Background: in a two-jaw gripper a piston rod moves this piece up and down, and it drives both jaws through rollers. Datum: midway between the roller axes; x toward the jaws, z along the rod.

Requirements:
- Rollers 10.4 mm wide on 8 mm dowel pins along y, at x = ±26.5. A jaw arm 10 mm thick straddles each roller.
- Rod below: shoulder at z = 0.5, spigot 8.8 × 3 mm, M6 thread in its end.
- Guide ways 18 mm wide in walls at y = ±11, flat out to y = ±17.5. These, not the rod, must centre the piece.
- Rod force 1.74 kN. If one jaw jams, its roller bears 6.1 kN, with 5.9 kN of that along x.
- Room: z up to 13.5 within x = ±17; down to −0.4 within x = ±12.5, and to −9.4 beyond.
- The jaws, 22 mm thick above their arms, swing past this piece and leave z up to 10.4 at x = ±26.5, and x up to ±35 at z = 0. Their arms reach in to x = ±8.2.
- 600 a year, each matched to its own ways.

The hard case is one jammed jaw, which pushes the piece sideways with 5.9 kN. Two tongues, 17.98 mm wide, reach into the ways and take that force. With 6.1 × 10.8 mm of contact on each, the mean pressure is 45 MPa.

Quenched and tempered 42CrMo4 bar is milled, with forks and pin holes in one set-up so that the roller axes agree. The tongues are then ground 0.02 mm under their own housing's ways.

Each fork is 10.7 mm wide, between cheeks 4.65 mm thick. At 6.1 kN the pin presses on them with 6,100/(2 × 4.65 × 8) = 82 MPa. The pin holes are 7.98 mm for a press fit.

The pilot for the rod is 9 mm, 0.2 mm over the spigot, so the ways set the position before the screw is tightened. The screw head sinks flush into the 12 mm high block, with 2.5 mm of steel between its seat and the pilot.

CAD program (CadQuery, mm):

```python
"""Crosshead."""

import math
import cadquery as cq

M6_CLEAR, M6_HEAD_BORE = 6.6, 11  # DIN 974 for an ISO 4762 screw
M6_HEAD_H = 6
EDGE = 0.4  # broken edges and the mouths of seats
DOWEL_TIGHT = 0.02  # pins are pressed into holes reamed this much under
PIVOT_X = 44
CAM_IN = 17.5
CAM_X = PIVOT_X - CAM_IN
CAM_PIN_D = 8  # ISO 8734
WAY_W, WAY_Y, WAY_PLAY = 18, 17.5, 0.02  # the guide way in each wall of the slot, and how far its flanks are flat
YOKE_W, FORK_W, FORK_X, EAR_X, EAR_R = 20, 10.7, 7.5, 10.5, 7.5
YOKE_TOP, YOKE_TOP_X, YOKE_UNDER, YOKE_FILLET = 12.5, 12, 0.5, 6.5
TONGUE_W, TONGUE_LEAD = WAY_W - WAY_PLAY, 0.6  # the tongues take the wedge's side force when one jaw meets the work first
YOKE_PILOT_D, YOKE_PILOT_DEPTH = 9, 3.5
ON_FLOOR = (True, True, False)


def polar(radius, angle, centre=(0, 0)):
    return (centre[0] + radius * math.cos(angle), centre[1] + radius * math.sin(angle))


def nearest(x, y, z):
    return cq.selectors.NearestToPointSelector((x, y, z))


cheek, height = (YOKE_W - FORK_W) / 2, YOKE_TOP - YOKE_UNDER
cheek_y = -(FORK_W + cheek) / 2

ear, top = (CAM_X, 0), (YOKE_TOP_X, YOKE_TOP)
above = polar(EAR_R, math.atan2(YOKE_TOP, YOKE_TOP_X - CAM_X) - math.acos(EAR_R / math.dist(top, ear)), ear)
under = (CAM_X - math.sqrt(EAR_R**2 - YOKE_UNDER**2), YOKE_UNDER)

# a cheek, with a lead-in on both faces of its ears
side = (
    cq.Workplane("XZ", origin=(0, -FORK_W / 2, 0))
    .moveTo(*under)
    .lineTo(0, YOKE_UNDER)
    .lineTo(0, YOKE_TOP)
    .lineTo(*top)
    .lineTo(*above)
    .threePointArc((CAM_X + EAR_R, 0), under)
    .close()
    .extrude(cheek)
    .edges("|Y")
    .edges(nearest(top[0], cheek_y, top[1]) + nearest(under[0], cheek_y, under[1]))
    .fillet(YOKE_FILLET)
    .mirror("YZ", union=True)
    .faces("<Y or >Y")
    .edges()
    .chamfer(EDGE)
)
side = side.union(
    cq.Workplane("XY", origin=(0, cheek_y, YOKE_UNDER)).box(2 * EAR_X, cheek, height, centered=ON_FLOOR)
)

tongue = (
    cq.Workplane("XZ", origin=(0, -YOKE_W / 2, 0))
    .center(0, YOKE_UNDER + height / 2)
    .rect(TONGUE_W, height)
    .extrude(WAY_Y - YOKE_W / 2)
    .edges("|Y")
    .chamfer(TONGUE_LEAD)
    .faces("<Y")
    .edges()
    .chamfer(EDGE)
)

pin_hole_d = CAM_PIN_D - DOWEL_TIGHT
side = (
    side.union(tongue)
    .copyWorkplane(cq.Workplane("XZ", origin=(0, -YOKE_W / 2, 0)))
    .pushPoints([(CAM_X, 0), (-CAM_X, 0)])
    .cskHole(pin_hole_d, pin_hole_d + 2 * EDGE, 90, depth=YOKE_W / 2)
)

crosshead = (
    cq.Workplane("XY", origin=(0, 0, YOKE_UNDER))
    .box(2 * FORK_X, FORK_W, height, centered=ON_FLOOR)  # the block between the forks
    .union(side)
    .union(side.mirror("XZ"))
    .copyWorkplane(cq.Workplane("YX", origin=(0, 0, YOKE_UNDER)))
    .cskHole(YOKE_PILOT_D, YOKE_PILOT_D + 2 * EDGE, 90, depth=YOKE_PILOT_DEPTH)
    .copyWorkplane(cq.Workplane("XY", origin=(0, 0, YOKE_TOP)))
    .cboreHole(M6_CLEAR, M6_HEAD_BORE, M6_HEAD_H)
)

result = crosshead
```
